Front half of a toy robot's head; it carries the face and turns on the neck. 100,000 a year.

- Datum: neck plane, on the upright neck axis. The rear half meets it in the plane through that axis; its two 2.3 mm screws come from behind, 15 mm to each side and 44.8 mm up.
- Crown: 57.8 mm up.
- Neck socket, in two torso shells: bore 14.3 mm down to 2.3 mm, groove 18.1 mm across down to 4 mm, then a 16.5 mm bore for a 14 x 1.5 mm O-ring. Outside the groove, stop ribs 8.2 mm to each side of the axis end the turn at 30 degrees each way.
- A ribbon 7.3 mm wide passes the neck.
- Visor: 52.4 x 34.2 mm, corners 6 mm, centre 22.8 mm up, front curved to 170 mm radius, with a 0.8 mm flange behind 1.4 mm.
- Behind the visor: a black baffle, 54 x 35.8 mm, its front face 15 mm ahead of the neck axis, and then the face board. Posts of the rear half press all three forward.
- Ears: 24.8 mm across, flange 27.4 x 1.1 mm with a flat top, seated 27.3 mm out and 25.4 mm up. The robot's right ear carries an antenna, whose foot is 4.4 mm wide and reaches 12.5 mm over the ear's centre.
- An infrared receiver stands behind the crown, 48.6 mm up.
- Loads: 90 N pull upward, 2 N m twist.

Visor and ears have to be trapped when the rear half closes, so the shell is open to the rear and every seat can be reached from there. That also lets it leave a two-plate mould straight. ABS gives a tough, glossy shell 1.7 mm thick.

The face is part of a cylinder of 170 mm radius, like the visor, so the two lie flush. Its wall is 1.4 mm, and the visor's flange seats behind it. Each ear gets half of a stepped hole, whose flat top keeps the ear upright.

Half of the neck's spigot is moulded on: 14 mm across, with a 10 mm bore for the ribbon. Its flange is 1.45 mm thick. With the rear half it shears at 90 / 64 = 1.4 MPa under the pull. A tab on the flange has flanks splayed by 30 degrees, so it lies flat on the stop ribs.

A slot of 3.8 x 1.2 mm in the crown lets infrared in. Two bosses take the screws from behind.

The part in CadQuery (millimetres):

```python
"""Head front. y runs up from the floor under the robot, so the neck plane lies at y = 242.2; z runs forward from the plane in which the rear half meets it."""

import math
import cadquery as cq

WALL = 1.7
RIB_DRAFT = 0.6  # degrees
FAR = 32  # above the highest shell
LINE_W, LINE_DEEP = 0.6, 0.4  # panel lines
BOSS_D, PILOT_D = 4.6, 1.8  # for a thread-forming screw of 2.3
NEST, PILOT_DEEP = 1.2, 17  # a boss nests in the end of the tube opposite
SPIGOT_WALL = 2
FLANGE_FROM, FLANGE_TO, FLANGE_RISE = 2.45, 3.9, 1.8  # along the spigot from its root
BEAD_FROM = 6
SPIGOT_L = 6.6
STOP_TAB_W = 4.8
STOP_TAB_RISE = 5.2
NECK_D = 14
NECK_Z = 242.2
NECK_RANGE = 30
HEAD = ((0, NECK_Z, 295, 31.6, 4.3, 2.8), (7, 242.5, 293.8, 31.2, 4.4, 3), (13, 243.3, 290.6, 30.3, 4.8, 3.7), (17, 244.7, 286.8, 29.1, 5.6, 5.2), (20.4, 247.4, 282.8, 26.8, 6, 6))
CROWN = ((0, 283, 300, 13, 6, 6), (8, 283, 299.6, 12.4, 6, 7), (12.6, 283.6, 298.2, 11, 6, 8), (19.2, 285.6, 289.6, 7.6, 8, 8))
CROWN_SCOOP = ((-20, 294), (-16, 288.6), (-9, 285.5), (0, 284.8), (9, 285.5), (16, 288.6), (20, 294))
CROWN_SCOOP_TOP = 302
CROWN_SLOT = (3.8, 1.2, 290.8)  # width, height, y
CROWN_LINES = ((5, 293.2), (5.9, 295.6))  # half length, y
CROWN_PANEL, CROWN_PANEL_DEEP = ((4.4, 290), (7, 297.2), (-7, 297.2), (-4.4, 290)), 0.3
FACE_Z, FACE_R, FACE_WALL = 19.6, 170, 1.4  # the face is part of an upright cylinder
VISOR_W = 52.4
VISOR_H = 34.2
VISOR_R = 6
VISOR_Y = 265
VISOR_FLANGE = 0.8
HEAD_SCREWS = ((-15, 287, 2), (15, 287, 2))
EAR_X, EAR_Y, EAR_D = 27.3, 267.6, 24.8
EAR_FLANGE_D, EAR_FLANGE_T = 27.4, 1.1
ANTENNA_FOOT = 2.2


def slope(degrees):
    return math.tan(math.radians(degrees))


def sin(degrees):
    return math.sin(math.radians(degrees))


def cos(degrees):
    return math.cos(math.radians(degrees))


def faired(rows, count=241):
    """Many rows at even steps, on curves that pass through the given ones and never overshoot them."""
    steps = [math.hypot(b[0] - a[0], max(abs(v - u) for u, v in zip(a[1:4], b[1:4]))) for a, b in zip(rows, rows[1:])]
    rates = [[(v - u) / h for u, v in zip(a, b)] for a, b, h in zip(rows, rows[1:], steps)]
    slopes = [rates[0], *([2 * p * q / (p + q) if p * q > 0 else 0 for p, q in zip(a, b)] for a, b in zip(rates, rates[1:])), rates[-1]]
    run, out = [0], []
    for step in steps:
        run.append(run[-1] + step)
    for s in [run[-1] * i / (count - 1) for i in range(count)]:
        k = min(sum(r <= s for r in run), len(steps)) - 1
        t, h = (s - run[k]) / steps[k], steps[k]
        out.append([(1 + 2 * t) * (1 - t) ** 2 * a + t * (1 - t) ** 2 * h * p + t * t * (3 - 2 * t) * b + t * t * (t - 1) * h * q for a, b, p, q in zip(rows[k], rows[k + 1], slopes[k], slopes[k + 1])])
    return out


def row_at(rows, y):
    k = min(max(sum(row[0] <= y for row in rows), 1), len(rows) - 1)
    t = min(max((y - rows[k - 1][0]) / (rows[k][0] - rows[k - 1][0]), 0), 1)
    return [a + t * (b - a) for a, b in zip(rows[k - 1], rows[k])]


def grown(rows, grow, ruled):
    """The rows of the form that lies by grow outside the given one (inside, if negative). The first end stays where it is."""
    table = rows if ruled else faired(rows)
    y0, y1 = rows[0][0], rows[-1][0]
    pick, out = max if grow > 0 else min, []
    for row in rows if ruled else table[::12]:
        y = y0 + (row[0] - y0) * (y1 + grow - y0) / (y1 - y0)
        ball = [(row_at(table, y + grow * sin(a)), grow * cos(a)) for a in range(-90, 91, 3)]
        x0, x1, high = [way * pick(way * near[i] + reach for near, reach in ball) for i, way in ((1, -1), (2, 1), (3, 1))]
        out.append((y, x0, x1, high, *row_at(table, y)[4:]))
    return out


def arch(row, way):
    """One side of a section: a uniform cubic spline from y0 to y1, drawn through its knots."""
    z, y0, y1, high, *fullness = row
    p = []
    for turn in (0, 6, *range(18, 163, 18), 174, 180):
        power = 2 / (fullness[turn > 90] if turn != 90 else sum(fullness) / 2)
        swell = 3 / (2 + sin(72) ** power)
        x = high * swell * sin(min(turn, 180 - turn)) ** power
        out = math.copysign(min(swell * sin(abs(90 - turn)) ** power, 1), turn - 90)
        p.append(cq.Vector(way * x, (y0 + y1) / 2 + (y1 - y0) / 2 * out, z))
    knots = [
        p[0],
        p[1] * (1 / 4) + p[2] * (7 / 12) + p[3] * (1 / 6),
        *[(p[k - 1] + p[k] * 4 + p[k + 1]) * (1 / 6) for k in range(3, 10)],
        p[-2] * (1 / 4) + p[-3] * (7 / 12) + p[-4] * (1 / 6),
        p[-1],
    ]
    tangents = [(p[1] - p[0]) * 3, (p[-1] - p[-2]) * 3]
    return cq.Edge.makeSpline(knots, tangents=tangents, parameters=[float(k) for k in range(11)], scale=False)


def dome(rows, grow=0, ruled=False):
    """A sculpted form that rises along z, the same to both sides of x = 0; rows: (z, y from, y to, half width, fullness, fullness)."""
    sections = [cq.Wire.assembleEdges([arch(row, way) for way in (1, -1)]) for row in grown(rows, grow, ruled)]
    return cq.Workplane(obj=cq.Solid.makeLoft(sections, ruled))


def block(x0, x1, y0, y1, z0=0, z1=FAR):
    return cq.Workplane("XY", origin=((x0 + x1) / 2, (y0 + y1) / 2, z0)).rect(x1 - x0, y1 - y0).extrude(z1 - z0)


def visor(z0, grow):
    """The visor's outline, moved outward by grow and carried up from z0."""
    return (
        cq.Workplane("XY", origin=(0, VISOR_Y, z0))
        .rect(VISOR_W + 2 * grow, VISOR_H + 2 * grow)
        .extrude(FAR - z0)
        .edges("|Z")
        .fillet(VISOR_R + grow)
    )


def face_cylinder(sink=0):
    plane = cq.Plane(origin=(0, VISOR_Y - 45, FACE_Z - FACE_R), xDir=(0, 0, -1), normal=(0, 1, 0))
    return cq.Workplane(plane).circle(FACE_R - sink).extrude(90)


def neck_turned(profile):
    """Half of a profile of (radius, height) revolved about the neck's axis, which points to -y."""
    return (
        cq.Workplane("XY", origin=(0, NECK_Z, 0))
        .polyline([(r, -h) for r, h in profile])
        .close()
        .revolve(180, (0, 0, 0), (0, -1, 0))
    )


def tabbed_spigot():
    """Half of a flanged spigot; its end carries the friction ring behind a low bead. The flanks of its stop tab lie flat on the socket's ribs at the end of the neck's range."""
    r = NECK_D / 2
    spigot = neck_turned((
        (0, -1.2), (r, -1.2), (r, FLANGE_FROM), (r + FLANGE_RISE, FLANGE_FROM + 0.08), (r + FLANGE_RISE, FLANGE_TO - 0.08), (r, FLANGE_TO),
        (r, BEAD_FROM), (r + 0.3, BEAD_FROM + 0.1), (r, SPIGOT_L), (0, SPIGOT_L),
    ))
    foot, tip = r - 0.4, r + STOP_TAB_RISE
    thick = FLANGE_TO - FLANGE_FROM
    tab = (
        cq.Workplane("XY", origin=(0, NECK_Z - (FLANGE_FROM + FLANGE_TO) / 2, foot))
        .rect(STOP_TAB_W + 2 * (tip - foot) * slope(NECK_RANGE), thick - 2 * 0.02)
        .workplane(offset=tip - foot)
        .rect(STOP_TAB_W, thick - 2 * 0.08)
        .loft(ruled=True)
    )
    return spigot.union(tab)


def spigot_bore():
    r, end = NECK_D / 2 - SPIGOT_WALL, SPIGOT_L + 1
    return neck_turned(((0, -2.6), (r, -2.6), (r, end), (0, end)))


def ear_seat():
    """Half of the stepped hole for an ear, whose flat top keys the ear upright."""
    flange, hole = EAR_FLANGE_D / 2 + 0.15, EAR_D / 2 + 0.12
    return (
        cq.Workplane("XY", origin=(EAR_X - 0.1, EAR_Y, 0))
        .polyline([(-0.4, 0), (0, flange + 0.04), (EAR_FLANGE_T + 0.16, flange), (EAR_FLANGE_T + 0.22, hole), (8, hole), (8, 0)])
        .close()
        .revolve(180, (0, 0, 0), (1, 0, 0))
        .union(block(EAR_X + 0.5, EAR_X + 7, EAR_Y + 8, EAR_Y + EAR_D, 0, ANTENNA_FOOT + 0.15))  # for the antenna's foot
        .cut(block(-40, 40, EAR_Y + hole + 0.06, EAR_Y + EAR_D))
    )


def boss(x, y, reach):
    """A screw boss with its pilot hole, which stands out from the shell's inside."""
    end = reach - NEST
    swell = (FAR - end) * slope(RIB_DRAFT)
    profile = [
        (PILOT_D / 2 + 0.25, end), (BOSS_D / 2 - 0.25, end), (BOSS_D / 2, end + 0.4), (BOSS_D / 2 + swell, FAR), (0, FAR),
        (0, end + PILOT_DEEP), (PILOT_D / 2 - PILOT_DEEP * slope(RIB_DRAFT), end + PILOT_DEEP), (PILOT_D / 2, end + 0.4),
    ]
    return cq.Workplane("YZ").polyline(profile).close().revolve(360, (0, 0, 0), (0, 1, 0)).translate((x, y, 0))


# the outer form
scoop = (
    cq.Workplane("XY", origin=(0, 0, 3))
    .spline(CROWN_SCOOP, parameters=[float(k) for k in range(len(CROWN_SCOOP))])
    .lineTo(20, CROWN_SCOOP_TOP)
    .lineTo(-20, CROWN_SCOOP_TOP)
    .close()
    .extrude(FAR - 3)
    .cut(dome(HEAD, -0.6).intersect(face_cylinder(0.6)))
)
panel = (
    cq.Workplane("XY", origin=(0, 0, 10))
    .polyline(CROWN_PANEL)
    .close()
    .extrude(FAR - 10)
    .cut(dome(CROWN, -CROWN_PANEL_DEEP, ruled=True))
)
skin = dome(HEAD).intersect(face_cylinder()).cut(scoop).union(dome(CROWN, ruled=True)).cut(panel)
line_floor = dome(CROWN, -CROWN_PANEL_DEEP - LINE_DEEP, ruled=True)
for half, y in CROWN_LINES:
    skin = skin.cut(block(-half, half, y - LINE_W / 2, y + LINE_W / 2, 10).cut(line_floor))
wide, high, y = CROWN_SLOT
skin = skin.cut(block(-wide / 2, wide / 2, y - high / 2, y + high / 2, 14.6))
skin = skin.union(tabbed_spigot())

# the room that the mould's core leaves in it
ear = ear_seat()
room = (
    dome(HEAD, -WALL)
    .intersect(face_cylinder(FACE_WALL))
    .union(visor(0, VISOR_FLANGE + 0.15).intersect(face_cylinder(FACE_WALL - 0.02)))  # seat for visor and baffle
    .union(visor(12, 0.12))
    .union(dome(CROWN, -WALL, ruled=True))
    .union(spigot_bore())
    .union(ear)
    .union(ear.mirror("YZ", (0, 0, 0)))
)
for screw in HEAD_SCREWS:
    room = room.cut(boss(*screw))

result = skin.cut(room)
```
